Our drone's wing comes off at every battery change. Two bolts hold its rear; this part holds the front of one wing half, and it engages as the wing slides forward.

Take the wing's root as datum: y aft, z up from its flat underside. The wing's nose is at y 1. Ahead of it stands a plywood bulkhead, from y −8 to y −2, with a slot from z 1.9 to z 11.15. The left and right parts share that slot side by side. Each may use the space from 0.5 to 2.7 mm off the centreline.

In the wing, the part lies in the plane of a 2 mm end rib, which may be cut away to suit. A second rib stands directly outboard, with a 25 mm hole centred at y 58, z 21. Forward of that hole its face is whole.

At 3 g about 60 N pulls the part upward. Ten a year.

The part is a flat plate in a 2.2 mm space, so I cut it by laser from 2 mm aluminium 6061. Plywood of that thickness would fray along its edges after many fittings.

The tongue is 9 mm high, from z 2 to z 11, and reaches to y −10, so it passes right through the bulkhead. Its tip is tapered to find the slot. The pull acts about 6 mm ahead of the wing's nose: 60 N × 6 mm over 2 × 9² / 6 = 27 mm³ gives 13 MPa.

Holding it in the wing matters more. The plate takes over the whole nose of the end rib back to y 24, then continues as a key 14 mm high to y 75. The key locks it in the rib against tipping. The face is also bonded to the next rib, over more than 700 mm² even with that rib's hole. The plate is tumbled, and its glue faces are abraded just before bonding so that epoxy holds on them.

The part in CadQuery (millimetres):

```python
"""Wing tongue."""

import cadquery as cq

RIB = 2
WING_SECTION = [(0.17, 0, 120), (-0.02, 0.018, 5.6), (0.07, 0.097, 18), (0.17, 0.123, 55)]  # part of chord, height in chords, outer radius: from below round the nose
WING_ROOT, WING_TIP, SWEEP = 340, 146, 124
TAPER_SPAN = 1190
ROOT_GAP = 0.5
TONGUE, TONGUE_ROOT, TONGUE_KEY = (10, 2, 11), 24, (75, 10, 24)  # reach ahead of the wing, underside, top; then its key in the root rib


def point(x, u, v):
    chord = WING_ROOT + (WING_TIP - WING_ROOT) * x / TAPER_SPAN
    return cq.Vector(x, SWEEP * x / TAPER_SPAN + u * chord, v * chord)


def ruling(u, v):
    return (point(TAPER_SPAN, u, v) - point(0, u, v)).normalized()


def normal(a, b):
    """The outward normal of the flat skin between two corners."""
    return ruling(*a[:2]).cross(point(0, *b[:2]) - point(0, *a[:2])).normalized()


def bend(x, k):
    """Start, middle and end of the rolled bend at corner k, as (y, z) in the section at x."""
    u, v, r = WING_SECTION[k]
    a = normal(WING_SECTION[k - 1], WING_SECTION[k])
    b = normal(WING_SECTION[k], WING_SECTION[k + 1])
    centre, along = point(0, u, v) - (a + b) * (r / (1 + a.dot(b))), ruling(u, v)
    arc = [centre + n * r for n in (a, (a + b).normalized(), b)]
    arc = [p + along * ((x - p.x) / along.x) for p in arc]
    return [(p.y, p.z) for p in arc]


def make_wing_tongue():
    """The wing's front fixing: an aluminium plate, keyed into the root rib and bonded to the rib beside it."""
    reach, low, high = TONGUE
    end, key_low, key_high = TONGUE_KEY
    x = ROOT_GAP + RIB
    plane = cq.Plane.YZ(origin=(ROOT_GAP, 0, 0))

    # The nose of the root rib, which the tongue takes up
    below = point(x, *WING_SECTION[0][:2])
    nose, shoulder = bend(x, 1), bend(x, 2)
    front = cq.Workplane("XY").box(5, TONGUE_ROOT + 20, 65, centered=False).translate((0, -20, -5))
    piece = (
        cq.Workplane(plane)
        .moveTo(below.y, below.z)
        .lineTo(*nose[0])
        .threePointArc(nose[1], nose[2])
        .lineTo(*shoulder[0])
        .threePointArc(shoulder[1], shoulder[2])
        .close()
        .extrude(RIB)
        .intersect(front)
    )

    # The key behind it
    key = (
        cq.Workplane("XY")
        .box(RIB, end - TONGUE_ROOT, key_high - key_low, centered=False)
        .translate((ROOT_GAP, TONGUE_ROOT, key_low))
    )

    tongue = (
        cq.Workplane(plane)
        .polyline([(TONGUE_ROOT, low), (TONGUE_ROOT, high), (2 - reach, high), (-reach, high - 1), (-reach, low + 1), (2 - reach, low)])
        .close()
        .extrude(RIB)
    )
    return piece.union(key).union(tongue)


result = make_wing_tongue()
```
